A toothed belt in the cheek of a robot's wrist carries the torch-roll drive forward. This is its driving pulley.

- Shaft: 8 mm, with a 3 mm cross hole for a coiled pin 16 mm long
- Behind the pulley: a ball bearing whose turning inner ring is 12.5 mm across; its front face is the datum
- Round the bearing: a fixed lip, 19 mm inside and 28 mm outside, which stands 1.5 mm in front of the datum
- Belt: HTD 5M, 9 mm wide, its middle and the pin's axis both 8.5 mm from the datum
- Ratio 1:1 with an 18-tooth pulley, which guides the belt on its outer side only
- Torque: 0.8 N·m rated, 2.3 N·m peak, in both directions without play
- Speed: up to 6000 rpm
- Closed, dry room
- Quantity: 600 a year

Eighteen teeth of 5 mm pitch give 27.5 mm over the tips. I turn the blank from 6061-T6 bar and mill the teeth.

The other pulley guards the belt's outer edge, so this one has a single flange on the bearing side, 31.5 mm across and 1 mm thick. The outer end stays open, and the belt slips on from there. The toothed face is 11 mm long for the 9 mm belt.

An 11.5 mm hub reaches back to the bearing. It is smaller than the 12.5 mm inner ring, so it touches nothing that stands still. The flange begins 2.5 mm in front of the datum and clears the fixed lip by 1 mm.

The cross hole lies in the middle of the teeth, which keeps the pulley short at 14.5 mm. Both its mouths fall in tooth grooves, so no tooth is cut. The pin bears on 4 mm of aluminium each side: 2.3 N·m makes 192 N on 12 mm², or 16 MPa.

CAD program (build123d, mm):

```python
"""A6 fork pulley. The datum, the bearing's front face, is at z = 46; the open end points to +z."""

import math
from collections import namedtuple
from build123d import *

STOCK = 2
LEAD_IN = 0.5
PLAY = 0.04
PITCH = {3: 0.5, 4: 0.7, 5: 0.8, 6: 1, 8: 1.25, 10: 1.5, 12: 1.75, 16: 1.5, 20: 1.5, 25: 1.5}  # M16 to M25: fine threads, as EN 60423
DOWEL_FLOAT = 0.5  # room each way for a dowel in a slot that points at a pilot or at another dowel
COILED_PIN = (3, 16)
SLIT = 2.5
CORD_GROOVE = (1.2, 2)
GAUGE_GAP = 0.5
NOTCH_DEPTH = 1.5
Bearing = namedtuple("Bearing", "bore d width ring")
BEARINGS = {688: Bearing(8, 16, 5, 10.6), 608: Bearing(8, 22, 7, 12.5), 6802: Bearing(15, 24, 5, 17.9), 6200: Bearing(10, 30, 9, 16.4),
            6202: Bearing(15, 35, 11, 21.4), 6805: Bearing(25, 37, 7, 28.8), 6005: Bearing(25, 47, 12, 32)}  # ISO 15
Servo = namedtuple("Servo", "side length flange pilot pcd screw shaft shaft_length key plug_way sockets")
WRIST_MOTOR = Servo(72, 158, 8, 60, 75, 5, 14, 30, 5, (0, 0, 1), ((82, 30, -10, "M17"), (130, 24, 16, "M12")))
KEYWAY = 2.3
BELT_PITCH = 5
BELT_LINE = 0.57
GROOVE = 3.2
GROOVE_DEPTH = 2.2
TOOTH_TIP = 0.5
A6_TEETH = 18
MITRE_BACK = 25
SPACER = 7
ROD = 8
BELT_Y = 54.5
SUBTRACT = Mode.SUBTRACT


def top(z, x=0, y=0):
    return Plane((x, y, z), (1, 0, 0), (0, 0, 1))


def radial(r, angle, z):
    return Plane((*polar(r, angle), z), (0, 0, 1), (*polar(1, angle), 0))


def polar(r, angle, centre=(0, 0)):
    return centre[0] + r * math.cos(math.radians(angle)), centre[1] + r * math.sin(math.radians(angle))


def corners(w, h, *r):
    return [(i * w / 2, j * h / 2, *r) for i, j in ((1, 1), (-1, 1), (-1, -1), (1, -1))]


def outline(points):
    """A face through corners (x, y) or (x, y, radius)."""
    edges, ends = [], []
    if sum(a[0] * b[1] - a[1] * b[0] for a, b in zip(points, points[1:] + points[:1])) < 0:
        points = points[::-1]
    for before, here, after in zip(points[-1:] + points[:-1], points, points[1:] + points[:1]):
        p, r = Vector(here[:2]), here[2] if len(here) > 2 else 0
        u, v = (Vector(before[:2]) - p).normalized(), (Vector(after[:2]) - p).normalized()
        half = math.radians(u.get_angle(v)) / 2
        ends.append((p + u * (r / math.tan(half)), p + v * (r / math.tan(half))))
        if r:
            edges.append(Edge.make_three_point_arc(ends[-1][0], p + (u + v).normalized() * (r / math.sin(half) - r), ends[-1][1]))
    edges += [Edge.make_line(a[1], b[0]) for a, b in zip(ends, ends[1:] + ends[:1]) if (a[1] - b[0]).length > 1e-5]
    return Face(Wire.combine(edges, 1e-4)[0])


def prism(points, z0, z1, at=Plane.XY):
    return at.location * Solid.extrude(Pos(0, 0, z0) * outline(points), (0, 0, z1 - z0))


def turned(profile, at=Plane.XY):
    """A solid of revolution through corners (diameter, z) or (diameter, z, radius)."""
    return at.location * Solid.revolve(Plane.XZ * outline([(p[0] / 2, *p[1:]) for p in profile]), 360, Axis.Z)


def rod(d, z0, z1, at=Plane.XY, bore=0):
    return turned([(bore, z0), (d, z0), (d, z1), (bore, z1)], at)


Facing = namedtuple("Facing", "name on w h over", defaults=(5,))
Seat = namedtuple("Seat", "name on d depth over cored fit at island", defaults=(0, 0, False, ((0, 0),), 0))
BackFace = namedtuple("BackFace", "name on d depth through")
Window = namedtuple("Window", "name on w h r depth over", defaults=(0,))
Holes = namedtuple("Holes", "name on at d depth ream", defaults=(False,))
Slot = namedtuple("Slot", "name on width depth")
Rim = namedtuple("Rim", "name on d depth sweep")
Notch = namedtuple("Notch", "name on length")
Slit = namedtuple("Slit", "name on start end depth")
SideCut = namedtuple("SideCut", "name on start end depth")


def tap_drill(taps):
    return taps.d - PITCH[taps.d], taps.depth + 2 * PITCH[taps.d]


def point_of(d):
    return d / 2 * math.tan(math.radians(20))


def removed(f):
    """The solids that a feature takes away."""
    if isinstance(f, Facing):
        return [prism(corners(f.w, f.h), 0, f.over, f.on)]
    if isinstance(f, Window):
        return [prism(corners(f.w, f.h, f.r), -f.depth, f.over, f.on)]
    if isinstance(f, Slot):
        return [prism(corners(f.width + 2 * DOWEL_FLOAT, f.width, f.width / 2), -f.depth, 0, f.on)]
    if isinstance(f, Rim):
        section = outline([(f.d / 2, 0), (f.d / 2, -f.depth), (f.d / 2 + 2 * STOCK, -f.depth), (f.d / 2 + 2 * STOCK, 0)])
        return [f.on.location * Rot(0, 0, -f.sweep / 2) * Solid.revolve(Plane.XZ * section, f.sweep, Axis.Z)]
    if isinstance(f, BackFace):
        return [rod(f.d, -f.depth, 0, f.on)]
    if isinstance(f, Slit):
        return [prism([(f.start, -SLIT / 2), (f.end, -SLIT / 2), (f.end, SLIT / 2), (f.start, SLIT / 2)], -f.depth, 0, f.on)]
    if isinstance(f, SideCut):
        return [prism([(f.start, -f.end), (f.end, -f.end), (f.end, f.end), (f.start, f.end)], -f.depth, 0, f.on)]
    if isinstance(f, Notch):
        mouth, root = (Pos(0, 0, r - NOTCH_DEPTH) * outline(corners(f.length + 2 * r, 2 * r, r)).outer_wire() for r in (NOTCH_DEPTH + GAUGE_GAP, PLAY))
        return [f.on.location * Solid.make_loft([root, mouth], ruled=True)]
    if isinstance(f, Seat):
        mouth = [(f.d, -LEAD_IN), (f.d + 2 * LEAD_IN, 0)] if f.fit and not f.over else [(f.d, f.over)]
        profile = [(f.island, -f.depth), (f.d, -f.depth), *mouth, (f.island, f.over)]
    elif isinstance(f, Holes):
        profile = [(0, -f.depth - point_of(f.d)), (f.d, -f.depth), (f.d, 0), (0, 0)]
    else:
        core, deep = tap_drill(f)
        profile = [(0, -deep - point_of(core)), (core, -deep), (core, -f.depth), (f.d, -f.depth), (f.d, 0), (0, 0)]
    tool = turned(profile)
    return [place * tool for place in places(f)]


def places(f, lift=0):
    return [f.on.location * Pos(x, y, lift) for x, y in f.at]


def machine(features):
    """Cuts the features from the part that is being built."""
    add([solid for f in features for solid in removed(f)], mode=SUBTRACT)


Turning = namedtuple("Turning", "outside inside groove", defaults=(None,))


def chamfered(steps, size=LEAD_IN):
    """A stepped profile with a lead-in at both ends; a negative size for a bore."""
    (d0, z0), (d1, z1) = steps[0], steps[-1]
    return [(d0 - 2 * size, z0), (d0, z0 + abs(size)), *steps[1:-1], (d1, z1 - abs(size)), (d1 - 2 * size, z1)]


def stepped(start, *steps):
    """Corners from a start z and steps (diameter, end z)."""
    return [p for z0, (d, z1) in zip([start, *(z for _, z in steps)], steps) for p in ((d, z0), (d, z1))]


def blank(turning):
    whole, g, half = turned(turning.outside + turning.inside[::-1]), turning.groove, CORD_GROOVE[1] / 2
    return whole - rod(max(g[:2]), g.z - half, g.z + half, bore=min(g[:2])) if g else whole


def cross_hole(d, z):
    return Holes("cross hole", radial(d / 2, 0, z), [(0, 0)], COILED_PIN[0], d + 0.5, ream=True)


CARTRIDGE_BEARINGS = (MITRE_BACK, MITRE_BACK + BEARINGS[608].width + SPACER)
CARTRIDGE_LIP = CARTRIDGE_BEARINGS[1] + BEARINGS[608].width
Pulley = namedtuple("Pulley", "teeth turning open_end flange_side holes keyed hub")


def over_teeth(teeth):
    return round(teeth * BELT_PITCH / math.pi - 2 * BELT_LINE, 1)


def pulley_of(teeth, start, steps, bores, open_end, flange_side, holes, keyed=False, hub=None, groove=None):
    return Pulley(teeth, Turning(chamfered(stepped(start, *steps), 0.3), chamfered(stepped(start, *bores), -0.3), groove), open_end, flange_side, holes, keyed, hub)


def side_pulley(teeth, start, flange_inside):
    d, hub = over_teeth(teeth), [(11.5, BELT_Y - 6)] * (start < BELT_Y - 6)
    steps = [(d + 4, BELT_Y - 5), (d, BELT_Y + 6)] if flange_inside else [(d, BELT_Y + 5), (d + 4, BELT_Y + 7)]
    return pulley_of(teeth, start, hub + steps, [(ROD, steps[-1][1])], *((BELT_Y + 6, BELT_Y - 5) if flange_inside else (BELT_Y - 6, BELT_Y + 5)), [cross_hole(d, BELT_Y)])


A6_FORK_PULLEY = side_pulley(A6_TEETH, CARTRIDGE_LIP, True)


def keyway(length):
    m = WRIST_MOTOR
    return prism(corners(2 * KEYWAY, m.key), 0, length, top(0, m.shaft / 2))


p = A6_FORK_PULLEY

r = over_teeth(p.teeth) / 2
flank = [(r - GROOVE_DEPTH, GROOVE / 2, GROOVE / 2), (r, GROOVE / 2, TOOTH_TIP), (r, GROOVE / 2 + TOOTH_TIP, 0), (r + 1, GROOVE / 2 + TOOTH_TIP, 0)]
with BuildPart() as part:
    add(blank(p.turning))
    with BuildSketch(top(p.open_end)):
        with PolarLocations(0, p.teeth):
            add(outline(flank + [(x, -y, edge) for x, y, edge in flank[::-1]]))
    extrude(amount=p.flange_side - p.open_end, mode=SUBTRACT)
    machine(p.holes)
    if p.keyed:
        add(keyway(p.open_end), mode=SUBTRACT)

result = part.part
```
